- Clamps the top edge of a rubber flap to the front lip of a flail mower's hood, so that the flap cannot tear out at its screws.
- Flap: 6 mm rubber, 1148 mm wide, hanging 85 mm below the lip's lower edge.
- Lip: 3.04 mm steel. Seven M6 screws go through lip and flap, 184 mm apart, the middle one on the centre line, all 12.5 mm above the lip's lower edge.
- Skids stand 577 mm each side of the centre line and must not be touched.
- The flap drags through grass at walking pace and is struck by thrown stones.
- Wet, abrasive conditions.
- Yearly need: 300.

Rubber under seven separate screw heads would pull through or gape between them, so a continuous strip spreads the clamping. Laser-cut S235 of 3.04 mm is stiff enough over the 184 mm between screws and matches the lip that it clamps against. The strip is painted after cutting, as bare S235 would rust in wet grass.

The strip is 25 mm high, which puts the screws on its middle line and its lower edge level with the lip's. The rubber then bends at the same height on both faces. It is 1148 mm long, as wide as the flap, and stays 3 mm clear of each skid.

The holes are 6.6 mm, a normal clearance for M6, and the end ones sit 22 mm from the ends, so the flap's corners are held too. All four corners have 5 mm radii, which leaves no sharp point at the front of the machine.

The part in build123d (millimetres):

```python
"""Flap strip. x = 0 is the centre line, y points up, and the lip's lower edge lies at y = 190."""

from build123d import *

T3 = 3.04
CLEAR = {3: 3.4, 4: 4.5, 5: 5.5, 6: 6.6, 8: 9, 10: 11, 12: 13, 20: 20.5}  # clearance holes by screw size: ISO 273, except the closer one for 20
HOOD = [(1058, 190), (1058, 398), (1160, 452), (1332, 452), (1386, 428), (1428, 384), (1456, 318), (1497, 318), (1497, 190)]
APRON = HOOD[-1]
APRON_HALF = 574
FLAP_STRIP = 25
FLAP_SCREWS = [(184 * k, APRON[1] + FLAP_STRIP / 2) for k in range(-3, 4)]


def outline(points, plane=Plane.XY):
    """A closed outline through (u, v) or (u, v, corner radius)."""
    with BuildSketch(plane) as sketch:
        Polygon(*[p[:2] for p in points], align=None)
        for u, v, radius in (p for p in points if len(p) > 2 and p[2]):
            fillet(sketch.vertices().sort_by_distance((u, v, 0))[0], radius)
    return sketch.sketch


def holes(d, places):
    with Locations(*places):
        Circle(d / 2, mode=Mode.SUBTRACT)


low = APRON[1]
t = T3

with BuildPart() as part:
    with BuildSketch():
        add(outline([(-APRON_HALF, low, 5), (APRON_HALF, low, 5), (APRON_HALF, APRON[1] + FLAP_STRIP, 5), (-APRON_HALF, APRON[1] + FLAP_STRIP, 5)]))
        holes(CLEAR[6], FLAP_SCREWS)
    extrude(amount=t)

result = part.part
```
